Choose the drive for one side of a pool robot: 75 rpm at 1.8 N m in steady work and 4.5 N m for short peaks, from a 24 V pulsed supply limited to 2.9 A. It lies in a dry box 77 mm wide inside, with 36 mm below the shaft's axis, 48 mm above it and 117 mm behind its mounting face before a pump motor is in the way. A metal seal housing with a 22 mm bore is clamped to that face by four M4 screws on a 20 mm radius at 45 degrees, and a 10 mm shaft leaves through it. 4,000 a year.

At 75 rpm, 1.8 N m is 14 W. A bought 28 W brushed motor with a 40:1 gearbox leaves half its rating for losses, and at this volume there is no case for making one. The motor then turns at 3,000 rpm.

The gearbox is 60 mm square with 6 mm corners: 30 mm below the axis, where 36 are free, and flat sides that the box can hold against turning. It is 40 mm long. The motor behind it is 56 mm across and 64 long, with a 7 mm end cap. The whole is 111 mm, 6 mm short of the pump motor.

The face has a round boss of 21.9 mm, 3.5 high, that centres it in the housing's 22 mm bore, so that the seals run true to the shaft. Four M4 holes 11 mm deep draw face and housing together, metal on metal, which also gives the heat a way out.

The model, in CadQuery:

```python
"""Gearmotor without its shaft, which turns in the 10.1 mm bore and is drawn as a piece of its own. The gearbox's face is z = 0."""

import cadquery as cq

GEAR_SIDE = 60
GEAR_L = 40
MOTOR_D, MOTOR_L, GEAR_BOLT_R = 56, 64, 20
SHAFT_D = 10
DRIVE_SEAL = (10, 22, 6)

gearbox = (
    cq.Workplane("XY")
    .rect(GEAR_SIDE, GEAR_SIDE)
    .extrude(-GEAR_L)
    .edges("|Z")
    .fillet(6)
)

end = -GEAR_L - MOTOR_L
motor = (
    cq.Workplane("XZ")
    .polyline([
        (0, -GEAR_L),
        (MOTOR_D / 2, -GEAR_L),
        (MOTOR_D / 2, end + 2),
        (MOTOR_D / 2 - 2, end),
        (20, end),
        (19, end - 7),
        (0, end - 7),
    ])
    .close()
    .revolve(360, (0, 0, 0), (0, 1, 0))
)

boss = cq.Workplane("XY").circle((DRIVE_SEAL[1] - 0.1) / 2).extrude(3.5)
bore = cq.Workplane("XY", origin=(0, 0, -20)).circle((SHAFT_D + 0.1) / 2).extrude(24)
gear_bolts = (
    cq.Workplane("XY")
    .polarArray(GEAR_BOLT_R, 45, 360, 4)
    .circle(4 / 2)
    .extrude(-11)
)

result = gearbox.union(motor).union(boss).cut(bore).cut(gear_bolts)
```
